Users of a measuring machine clamp workpieces to its granite table with M8 screws, and this part gives them a thread in the stone. It goes into a blind hole 16.1 mm across and 26.5 deep, measured from the lapped table face, and nothing of it may stand above that face, even after years of use. A clamp pulls straight up with as much as 3 kN, the room is dry but the table is wiped with cleaning fluid, and 2400 are needed a year.

Granite won't hold a thread, so a metal bush is bonded into the hole with epoxy. Stainless 303 turns well and doesn't rust when the table is wiped.

The bush is 16 mm across, which leaves 0.05 mm all round for the glue. It is 26 long, so standing on the bottom of the hole it ends 0.5 mm below the table, and a burr raised by a screw stays clear of the workpiece.

Grooves and chamfers leave 19 mm of the length at full diameter, and a flat along one side leaves 44 mm of the 50 mm round it, so the glued surface is 44 x 19 = 836 mm², and 3 kN puts about 3.6 MPa on it. Two grooves, 3 wide and 1 deep, fill with epoxy and key the bush, so that it doesn't rely on adhesion alone. Both ends have 0.5 mm chamfers.

The M8 thread is blind, 18 mm deep in a core hole 20.5 deep, so that a long screw stops in the bush itself. With a through thread, a screw that reaches 26.5 mm below the table bears on the stone and jacks the bush out, and at 20 N m it pushes with about 12 kN, four times the clamp's pull. The closed end also keeps the epoxy under the bush out of the thread, but it would trap air there, which can lift the bush before the glue sets. The flat, 0.6 mm deep, lets the air and the surplus epoxy out, and the surplus is wiped off at the top.

The part in CadQuery (millimetres):

```python
"""Table insert. z = 0 is its upper end, which lies 0.5 mm below the table's face."""

import math
import cadquery as cq

INSERT_D = 16
INSERT_L = 26
INSERT_GROOVES = (-10, -19)
THREAD_DEPTH, CORE_D, CORE_DEPTH = 18, 6.8, 20.5
VENT_DEPTH = 0.6  # of the flat along the side

r, core = INSERT_D / 2, CORE_D / 2
bush = (
    cq.Workplane("XZ")
    .polyline([(4, 0), (r - 0.5, 0), (r, -0.5), (r, 0.5 - INSERT_L), (r - 0.5, -INSERT_L), (0, -INSERT_L), (0, -CORE_DEPTH - core / math.tan(math.radians(59))),
               (core, -CORE_DEPTH), (core, -THREAD_DEPTH), (4, -THREAD_DEPTH)])  # M8 x 1.25, for the user's clamps; blind, so that a long screw can't reach the stone
    .close()
    .revolve(360, (0, 0, 0), (0, 1, 0))
)
for z in INSERT_GROOVES:
    bush = bush.cut(cq.Workplane("XY", origin=(0, 0, z)).circle(r).circle(r - 1).extrude(3))  # keys the epoxy

vent = (
    cq.Workplane("XY")
    .box(INSERT_D, VENT_DEPTH + 1, INSERT_L + 2, centered=(True, False, False))
    .translate((0, r - VENT_DEPTH, -INSERT_L - 1))
)
bush = bush.cut(vent)  # lets air and surplus epoxy out from under the bush

result = bush
```
